The upper wheel of a band saw turns on a fixed axle, which a hinge tilts to track the blade. Distances are from the hinge's front face.

- The hinge has a 28 mm bore, 43 mm deep. The axle stays in it for good.
- A 12 mm tension rod crosses this bore upright, 16 mm behind the face, and must stay free. The hinge tilts 1 degree each way about a pivot 34 mm behind the face and 22 mm above the axle.
- The wheel runs on two sealed 6203 bearings (17 x 40 x 12 mm, inner ring 24.4 mm outside), from 5 to 17 mm and from 33 to 45 mm, with a spacer between. Their inner rings must be clamped.
- The blade pulls down with up to 3.2 kN at 19 mm.
- 3,000 axles are needed a year.

The rod that crosses the axle gives it two very different diameters. The bearings want 17 mm, but a 15 mm hole would leave only 1 mm on each side of that. The root is therefore 28 mm thick, with 6.5 mm beside the hole. The rod has 1.5 mm of room all round, and a tilt of 1 degree shifts the hole's lower mouth by 36 x sin 1° = 0.6 mm.

The axle is turned from C45 and ground on root and seat. The root is 0.04 mm larger than its bore and is pressed in up to a 32 mm collar, which sets the wheel's place. A grinding wheel can't reach into a sharp corner between root and collar, and the metal left there would hold the collar off the hinge. The root therefore has a relief groove against the collar, 2 mm wide and 0.3 mm deep.

A 23 mm shoulder meets the first inner ring without touching its seal. There the load bends the 17 mm seat with 3,200 N x 14 mm = 45 N m, or 93 MPa.

The end stops 0.5 mm inside the second bearing, so a washer on an M8 screw clamps rings and spacer together.

The model, in CadQuery:

```python
"""Upper axle. Pressed into the hinge up to its collar; the tension rod passes through its root.

The axle lies along z and y is upright. The hinge's front face is at z = 109; names that end in _Y are places along z.
"""

from math import radians, tan
import cadquery as cq

PITCH = {3: 0.5, 4: 0.7, 5: 0.8, 6: 1, 8: 1.25, 10: 1.5, 12: 1.75, 16: 2}
BLADE_Y = 128
HUB_REAR, HUB_FRONT = -14, 26  # from the middle of the blade
HUB_SEAT = 12
END_THREAD = 19
ROD_Y = 93
ROOT_D = 28
ROD_HOLE = 15
AXLE_ROOT_Y, AXLE_NOSE_Y, AXLE_SEAT_Y, AXLE_D, AXLE_ROOT_D = 68, 109, BLADE_Y + HUB_REAR, 16.99, ROOT_D + 0.04
AXLE_END = BLADE_Y + HUB_FRONT - 0.5
AXLE_COLLAR, SPACER_RING = (32, 3), (17.5, 23, HUB_FRONT - HUB_REAR - 2 * HUB_SEAT)
AXLE_RELIEF = (2, 0.3)  # width, depth; the wheel that grinds the root runs out in it


def core_hole(d, depth):
    """Drill and its depth under a blind thread."""
    return round(d - PITCH[d] + 0.01, 1), depth + 3 * PITCH[d]


def tap(d, depth):
    """Blind thread down from the origin, with the drill's point under it."""
    core_d, core_depth = core_hole(d, depth)
    return (
        cq.Workplane("XZ")
        .polyline([
            (0, 0),
            (d / 2, 0),
            (d / 2, -depth),
            (core_d / 2, -depth),
            (core_d / 2, -core_depth),
            (0, -core_depth - core_d / 2 / tan(radians(70))),
        ])
        .close()
        .revolve(360, (0, 0), (0, 1))
    )


root, seat, collar, step, shoulder = AXLE_ROOT_D / 2, AXLE_D / 2, AXLE_COLLAR[0] / 2, AXLE_NOSE_Y + AXLE_COLLAR[1], SPACER_RING[1] / 2
neck, relief = root - AXLE_RELIEF[1], AXLE_NOSE_Y - AXLE_RELIEF[0]

# shaft seats 6203
axle = (
    cq.Workplane("XZ")
    .moveTo(0, AXLE_ROOT_Y)
    .lineTo(root - 0.8, AXLE_ROOT_Y)
    .lineTo(root, AXLE_ROOT_Y + 2)
    .lineTo(root, relief)
    .lineTo(neck, relief)
    .lineTo(neck, AXLE_NOSE_Y)
    .lineTo(collar, AXLE_NOSE_Y)
    .lineTo(collar, step)
    .lineTo(shoulder + 0.5, step)
    .tangentArcPoint((shoulder, step + 0.5), relative=False)
    .lineTo(shoulder, AXLE_SEAT_Y)
    .lineTo(seat + 0.5, AXLE_SEAT_Y)
    .tangentArcPoint((seat, AXLE_SEAT_Y + 0.5), relative=False)
    .lineTo(seat, AXLE_END - 1)
    .lineTo(seat - 0.5, AXLE_END)
    .lineTo(0, AXLE_END)
    .close()
    .revolve(360, (0, 0), (0, 1))
)
rod_hole = cq.Workplane("XZ", origin=(0, 0, ROD_Y)).circle(ROD_HOLE / 2).extrude(root, both=True)

result = axle.cut(rod_hole).cut(tap(8, END_THREAD).translate((0, 0, AXLE_END)))
```
